- Closes the open ends of drilled passages in a carburettor for good. They carry air, petrol and petrol froth.
- Five holes per carburettor: three in an aluminium die casting, two in small zinc ones.
- Each hole is reamed to 3.00 mm. The shallowest is 3.0 mm deep; behind it the passage goes on at 2.5 to 2.6 mm, and must stay open.
- The two zinc holes have no step: they run through a wall of about 3.1 mm into the air's way to the engine, and the passage goes on across it. A plug that came loose there, or was pressed through, would be sucked in.
- The pressure difference is below 1 bar. Temperature runs from -30 to 100 °C.
- The metal round some holes is thin and must not split.
- Nobody removes it in service.
- 150,000 a year.

One bar on a 3 mm hole pushes with only 0.7 N, so the fit needs little strength, but it must be tight, and in the zinc parts it must never let go. A press fit, spread with a punch, is enough; a thread would need tapping and sealant in five places.

The plug is 3.04 mm across, for 0.04 mm of interference. It is soft aluminium 5052, which yields before the thin casting splits, and a punch spreads its outer face after pressing, to keep it in even if the fit slackens.

At 2.4 mm long it leaves 0.6 mm free in the shallowest hole, so it cannot block the passage behind. Nothing in the zinc holes stops it, so the pressing tool needs a shoulder that lands on the part and lets its tip in by no more than 0.2 mm. The punch could still drive it on, so a close-fitting bar must stand in the air's way behind the hole while the plug is spread. A 0.3 mm chamfer on the leading end guides it in.

With 150,000 a year and no feature but that chamfer, it is headed from wire, which wastes no metal, and then tumbled.

The model, in CadQuery:

```python
"""Small plug."""

import cadquery as cq

TIGHT = 0.05  # interference of plugs over 3 mm across; this one has 0.04

PLUG_L = 2.4


def plug_outline(d):
    r = (d + (TIGHT if d > 3 else 0.04)) / 2
    return [(0, 0), (r, 0), (r, PLUG_L - 0.3), (r - 0.3, PLUG_L), (0, PLUG_L)]


profile = plug_outline(3)

result = cq.Workplane("XZ").polyline(profile).close().revolve(360, (0, 0, 0), (0, 1, 0))
```
